Six loose lines, 5 mm thick at most, loop up past the end of a servo motor in a robot's wrist and come down beside it into a cable bore. They twist by 210° each way and must not rub on the motor.

The datum is the bore's centre on the gear case's face; z points up along the motor.
- Cable bore: 29 mm in diameter, to be kept open; the lines pass through a tube of 24 mm bore inside it.
- Motor: 60 mm square up to z = 54 mm, with its near flat at y = -14 mm; then round, 58 mm across up to z = 84 mm and 48 mm from there to its end at z = 106 mm.
- Two M3 threads at x = 23.5 and 34.5 mm, y = 0.
- The lines come down between x = -13 and 13 mm.
- The motor's own leads reach its plugs from the +x side, 69 and 95 mm up.
- The space is closed and greasy; there is no load but the lines' rubbing.
- 800 a year.

The lines slide with every turn of the wrist, so the guard is acetal, which is slippery and can't cut them. One millimetre of sheet is enough, as the motor backs it. Laser-cutting and two hot bends need only a simple form.

The wall is 40 mm wide, which covers the lines with 7 mm to spare on each side, and stands 0.1 mm off the motor's flat. At the top it curls over the motor's end with an 8 mm inside radius, so lines that sway over it meet a round edge. The curl's underside is at 108 mm, 2 mm clear of the motor.

The foot takes the two M3 screws and begins at x = 18.5 mm, beside the cable bore. Elsewhere the wall starts 5 mm above the face. There it hangs 1.6 mm over the bore's edge, but stays 0.9 mm clear of the tube's 24 mm bore, so the lines' way is open. Above 30 mm the strip over the foot is cut away, so the motor's leads can reach their plugs.

The model, in CadQuery:

```python
"""Motor guard. A slippery wall between the wrist's motor and the lines that twist beside it; its top curls over the motor's end"""

import cadquery as cq

CLEAR = {3: 3.4, 4: 4.5, 5: 5.5, 6: 6.6, 8: 9, 12: 13.5, 16: 18}  # ISO 273


class SMALL:
    module = 1
    teeth = (58, 30)
    square = 60
    sleeve = (15, 25)


class BRACKET:
    holes = (11, 22)


class GUARD:  # keeps the lines off the motor
    thick = 1
    gap = 0.1
    width = 40
    height = 100
    bend = 2
    curl = 8
    edge = 5
    hem = 5
    step = 30


def bracket_x(d):
    return d.sleeve[1] / 2


GUARD_HOLES = [(bracket_x(SMALL) + x, 0) for x in BRACKET.holes]


def guard_sizes():
    """The guard's back, which lies along the motor's flat, and the two ends of its foot."""
    return SMALL.square / 2 + GUARD.gap - centres(SMALL), GUARD_HOLES[0][0] - GUARD.edge, GUARD_HOLES[1][0] + GUARD.edge


def centres(d):
    return d.module * sum(d.teeth) / 2


g, t, (back, near, far) = GUARD, GUARD.thick, guard_sizes()
top = g.height + g.curl

guard = (
    cq.Workplane("YZ", origin=(-g.width / 2, 0, 0))
    .moveTo(g.edge, 0)
    .lineTo(back + t + g.bend, 0)
    .tangentArcPoint((back, t + g.bend), relative=False)
    .lineTo(back, top - g.curl)
    .tangentArcPoint((back - g.curl, top), relative=False)
    .lineTo(back - g.curl - g.edge, top)
    .lineTo(back - g.curl - g.edge, top + t)
    .lineTo(back - g.curl, top + t)
    .tangentArcPoint((back + t, top - g.curl), relative=False)
    .lineTo(back + t, t + g.bend)
    .tangentArcPoint((back + t + g.bend, t), relative=False)
    .lineTo(g.edge, t)
    .close()
    .extrude(far + g.width / 2)
)

# the foot stands beside the cable way
cable_way = cq.Workplane("XY").box(2 * g.width, 2 * g.width, g.hem, centered=(False, True, False))
guard = guard.cut(cable_way.translate((near - 2 * g.width, 0, 0)))

# the motor's own lines pass here to its plugs
plug_way = cq.Workplane("XY").box(g.width, 2 * g.width, g.height, centered=(False, True, False))
guard = guard.cut(plug_way.translate((g.width / 2, 0, g.step)))

holes = cq.Workplane("XY").pushPoints(GUARD_HOLES).circle(CLEAR[3] / 2).extrude(t)
result = guard.cut(holes)
```
